We need the strap that pulls a wrist splint onto the hand from the index side. It carries 28 N, and the wearer unhooks it each time.

The datum is the inner end of a flat seat on the splint, which slopes outward by 20 degrees. A peg stands 4 mm from it, with a head of 7 by 5 mm. A nylon eye, 3 mm thick, lies on the seat: 11 mm flat, then 50 degrees round an outer radius of 8 mm, then 10 mm of slope. It has six stitch holes, 2.5 and 7.5 mm down the slope, in the middle and 6 mm to each side. A grip tab, 20 mm wide, is sewn on top of your strap.

Under the palm waits an 18 mm loop-faced strap. Its outer face is 41.5 mm below the datum. Its end lies 23 mm toward the wrist and 3 mm inward; from there it runs on across the palm, slanting about 25 degrees toward the wrist. Fifty a year.

The strap has two ends with different jobs: one hangs on the peg, the other sets the girth. I use hook-faced webbing, 1.5 mm thick, laser-cut and curved.

The peg end follows the nylon eye and is 20 mm wide, like the tab. Its hole of 7.4 by 5.4 mm drops over the head with 0.2 mm to spare on each side. The force comes in through the six stitches, about 5 N each, well away from the cut edge of the hole.

Past the slope it narrows to about 16 mm down the side of the hand, and is 18 mm wide again under the palm, to match the loop strap. It turns down the side of the hand and slants back toward the wrist to meet that strap. The side run comes out at about 18 mm along its slant, which brings it just under the loop face. The last 57 mm lie flat and overlap the other strap by about 50 mm. That is about 800 mm² of hook and loop, or 0.035 MPa in shear at 28 N.

The model, in CadQuery:

```python
"""Palm strap. Hook-faced: from the peg, between eye and tab, under the hand, where it laps the hand strap and sets the girth.
The origin is the datum, with x toward the wrist, y inward along the seat and z square to it; so the run under the palm is drawn tilted by 20 degrees.
"""

import math
import cadquery as cq

WEBBING = 1.5
SEAM = 0.2  # the hole's play round the peg's head, on each side
TAB_WIDTH, TAB_AT, TAB_SLOPE = 20, (-90, -25, 22.5), 20
TAB_RUN = [11, (5, 50), 10]
TAB_CORNER = 5.5
TAB_PEG, TAB_PEG_CORNER, TAB_MARGIN, TAB_PEG_LIP = (7, 3), 1.2, 4, (2, 1.4)  # the lip reaches so far over the tab's end, against the pull, and is thick
TAB_EYE = 3
HAND_STRAP_WIDTH, HAND_STRAP_AT, HAND_STRAP_SLOPE = 18, (-49.5, 44.5, 21.5), 40
HAND_STRAP_RUN = [8, (12, 50), 9, (13, 90), 59]  # under the hand
STRAP_BAR = 4
PALM_STRAP_RUN = [(6, 37), 10, (12, 73), 52]  # from the tab's slope
PALM_STRAP_SKEW = (24, 28)


def toward(angle):
    return cq.Vector(math.cos(math.radians(angle)), math.sin(math.radians(angle)))


def run_line(runs, thick, start=(0, 0), heading=180):
    """The middle of a strap's thickness on the YZ plane. A positive angle turns it to the left."""
    at, line = cq.Vector(*start), cq.Workplane("YZ").moveTo(*start)
    for run in runs:
        if isinstance(run, tuple):
            radius, angle = run[0] + thick / 2, run[1]
            side = math.copysign(90, angle)
            centre = at + toward(heading + side) * radius
            middle = centre + toward(heading - side + angle / 2) * radius
            at = centre + toward(heading - side + angle) * radius
            line = line.threePointArc(middle, at)
            heading += angle
        else:
            at = at + toward(heading) * run
            line = line.lineTo(at.x, at.y)
    return line


def height(at, slope, line):
    """How high a line ends, once its strap is in place."""
    end, tilt = line.val().endPoint(), math.radians(slope)
    return at[2] + end.y * math.sin(tilt) + end.z * math.cos(tilt)


flat, (radius, angle), slope = TAB_RUN
turn = math.radians(angle)
inner, outer = radius + TAB_EYE, radius + TAB_EYE + WEBBING

# Its eye drops over the peg's head without stretching, and the pull draws it under the lip.
hole_length = TAB_PEG[1] + TAB_PEG_LIP[0] + 2 * SEAM
hole = (
    cq.Workplane("XY")
    .center(0, -TAB_MARGIN - hole_length / 2)
    .rect(TAB_PEG[0] + 2 * SEAM, hole_length)
    .extrude(TAB_EYE + 2 * WEBBING)
    .edges("|Z")
    .fillet(TAB_PEG_CORNER)
)
ply = (
    cq.Workplane("YZ")
    .moveTo(0, TAB_EYE)
    .hLine(-flat)
    .tangentArcPoint((-inner * math.sin(turn), inner * (math.cos(turn) - 1)))
    .polarLine(slope, 180 + angle)
    .polarLine(WEBBING, 90 + angle)
    .polarLine(slope, angle)
    .tangentArcPoint((outer * math.sin(turn), outer * (1 - math.cos(turn))))
    .hLine(flat)
    .close()
    .extrude(TAB_WIDTH)
    .translate((-TAB_WIDTH / 2, 0, 0))
    .edges("|Z and >Y")
    .fillet(TAB_CORNER)
    .cut(hole)
)

# Its upright run is as long as brings it under the hand strap.
tab_line = run_line([flat, (inner, angle), slope], WEBBING, (0, TAB_EYE + WEBBING / 2))
start = tab_line.val().endPoint()
bend, about, *rest = PALM_STRAP_RUN
palm_line = run_line(PALM_STRAP_RUN, WEBBING, (start.y, start.z), 180 + angle)
hand_line = run_line(HAND_STRAP_RUN, WEBBING, (0, -(STRAP_BAR + WEBBING) / 2))
short = height(TAB_AT, TAB_SLOPE, palm_line) - height(HAND_STRAP_AT, HAND_STRAP_SLOPE, hand_line) + WEBBING
upright = about + short / math.sin(math.radians(rest[0][1]))

# Cloth that follows the line, trimmed along its skewed way, with its edges cut square to it.
way = (
    cq.Workplane("XY")
    .box(HAND_STRAP_WIDTH - 2, 600, 600)
    .rotate((0, 0, 0), (0, 1, 0), -PALM_STRAP_SKEW[1])
    .rotate((0, 0, 0), (0, 0, 1), -PALM_STRAP_SKEW[0])
    .rotate((0, 0, 0), (1, 0, 0), -TAB_SLOPE)
    .translate((0, start.y, start.z))
)
middle = (
    run_line([bend, upright, *rest], WEBBING, (start.y, start.z), 180 + angle)
    .vLineTo(start.z)
    .close()
    .extrude(200)
    .translate((-100, 0, 0))
    .faces("not(|X or >Y or >Z)")  # only those along the line
)
cloth = [
    face.thicken(side * WEBBING / 2)
    for run in middle.vals()
    for face in run.intersect(way.val()).Faces()
    for side in (1, -1)
]

result = cq.Workplane(obj=ply.val().fuse(*cloth).clean())
```
